Above a drone's camera socket sits a small contact board that needs a lid and a holder. One part should do both.

Datum: the socket axis, on the top face of its metal ring.

- The ring is 50 mm outside and 44 mm inside. It has M2 threads at radius 26 mm: one forward, two at ±155° from it. A casting mark by the forward thread may stand up slightly.
- The board, 41 mm across, hangs inside the ring with its upper face 4.4 mm below the datum. It has screw holes 15 mm to the left and right of the axis. Camera contacts press it upward.
- A cable about 3 mm thick leaves rearward, just above the ring.
- The hull is 20 mm above the ring at the rear edge, and the socket moves on rubber mounts.
- A cast bar, fixed to the hull, crosses over the socket from left to right, 16 to 20 mm forward of the axis. Its lowest edge is 17.4 mm above the ring.

Light rain; 20,000 a year.

The contacts push the board up, so it should bear on something solid above. Two posts come down from the lid's roof, pass 4.4 mm below the ring's face and meet the board. Screws of 2.2 mm cut their own thread in them.

The lid is a plain cup in PC-ABS, moulded with a straight pull. It is 45 mm across and 13 mm high, which leaves 4.4 mm under the cast bar and about 7 mm to the hull for the rubber mounts to move. A 16 mm lid would clear the hull by about 4 mm but the bar by only 1.4 mm, and could knock on the bar when the mounts give. The walls are 1.8 to 1.9 mm, and the bore widens toward the mouth.

A flange 1.5 mm thick covers the ring, and three round ears reach out to the M2 threads. The front ear is relieved by 0.2 mm underneath, so the casting mark cannot tilt the lid.

At the rear a notch, 5.5 mm high and narrowing upward from 5.8 to 4.8 mm, lets the cable out. It is open at the bottom, so the cable is laid in, not threaded.

The part in FreeCAD (millimetres):

```python
"""Socket cap. Origin on the socket's axis, 46 mm above the ring's top face; x points forward, z up."""

import math
import FreeCAD as App
import Part
from FreeCAD import Vector

DRAFT = math.tan(math.radians(1))
FINE_DRAFT = math.tan(math.radians(0.6))  # posts and ears
WALL = 1.8  # covers
PCB = 1.6
SMALL_POST = 4.4
SMALL_PILOT = 1.75
M2_CLEAR = 2.3
RING_D = 50
RING_TOP = -46
CAP_D = 45
CAP_TOP = -33  # 4.4 under the cast bar, for the rubber mounts to move
CAP_EARS = [(26 * math.cos(a), 26 * math.sin(a)) for a in map(math.radians, (0, 155, -155))]
SOCKET_BOARD_Z = -52
SOCKET_BOARD_HOLES = [(0, 15), (0, -15)]


def neighbours(corners, x):
    """Each corner with its radius, and the directions of the sides that come and go."""
    points = [Vector(x, c[0], c[1]) for c in corners]
    for k, p in enumerate(points):
        a = (p - points[k - 1]).normalize()
        b = (points[(k + 1) % len(points)] - p).normalize()
        yield p, (*corners[k], 0)[2], a, b


def outline(corners, x=0):
    """The face of a polygon of (y, z, radius) corners, each with its own radius, at x."""
    arcs = []
    for p, r, a, b in neighbours(corners, x):
        if r:
            half = a.getAngle(b) / 2
            side = r * math.tan(half)
            middle = p + (b - a).normalize() * (r * (1 / math.cos(half) - 1))
            arcs.append([p - a * side, middle, p + b * side])
        else:
            arcs.append([p])
    edges = []
    for arc, following in zip(arcs, arcs[1:] + arcs[:1]):
        if len(arc) == 3:
            edges.append(Part.Arc(*arc).toShape())
        edges.append(Part.LineSegment(arc[-1], following[0]).toShape())
    return Part.Face(Part.Wire(edges))


def prism(corners, start, end):
    return outline(corners, start).extrude(Vector(end - start, 0, 0))


def turned(profile):
    """A (diameter, height, corner radius) profile revolved about z."""
    section = outline([(p[0] / 2, *p[1:]) for p in profile])
    return section.revolve(Vector(0, 0, 0), Vector(0, 0, 1), 360)


def rounds(places, d, start, end, slope=0):
    """Round pins of diameter d at start, which widen by slope toward end."""
    length, way = abs(end - start), Vector(0, 0, math.copysign(1, end - start))
    seats = [Vector(x, y, start) for x, y in places]
    if slope:
        return [Part.makeCone(d / 2, d / 2 + slope * length, length, s, way) for s in seats]
    return [Part.makeCylinder(d / 2, length, s, way) for s in seats]


def posts(shape, places, d, tip, root, slope=FINE_DRAFT):
    return shape.fuse(rounds(places, d, tip, root, slope)).removeSplitter()


def holes(shape, places, d, start, end, slope=0):
    return shape.cut(rounds(places, d, start, end, slope))


def screw_posts(shape, places, tip, root, d=SMALL_POST, pilot=SMALL_PILOT, depth=6):
    """Bosses with pilot holes for thread-forming screws."""
    shape = posts(shape, places, d, tip, root)
    return holes(shape, places, pilot, tip, tip + math.copysign(depth, root - tip))


CENTRE = [(0, 0)]

flange = RING_TOP + 1.5
cap = turned([(0, RING_TOP), (RING_D - 0.2, RING_TOP), (RING_D - 0.3, flange), (CAP_D, flange), (CAP_D - 0.6, CAP_TOP, 2), (0, CAP_TOP)])
cap = posts(cap, CAP_EARS, 5.8, flange, RING_TOP)
cap = holes(cap, CENTRE, CAP_D - 0.6 - 2 * WALL, CAP_TOP - WALL, RING_TOP, slope=DRAFT)
cap = screw_posts(cap, SOCKET_BOARD_HOLES, SOCKET_BOARD_Z + PCB, CAP_TOP - 1)
cap = cap.cut(prism([(3, RING_TOP - 1), (2.4, RING_TOP + 5.5, 2), (-2.4, RING_TOP + 5.5, 2), (-3, RING_TOP - 1)], -RING_D, -CAP_D / 3))  # the cable's way out
cap = holes(cap, CAP_EARS, M2_CLEAR, RING_TOP, flange)
cap = holes(cap, CAP_EARS[:1], 4.1, RING_TOP, RING_TOP + 0.2)  # clears the ring's casting mark

result = cap.removeSplitter()
Part.show(result)
```
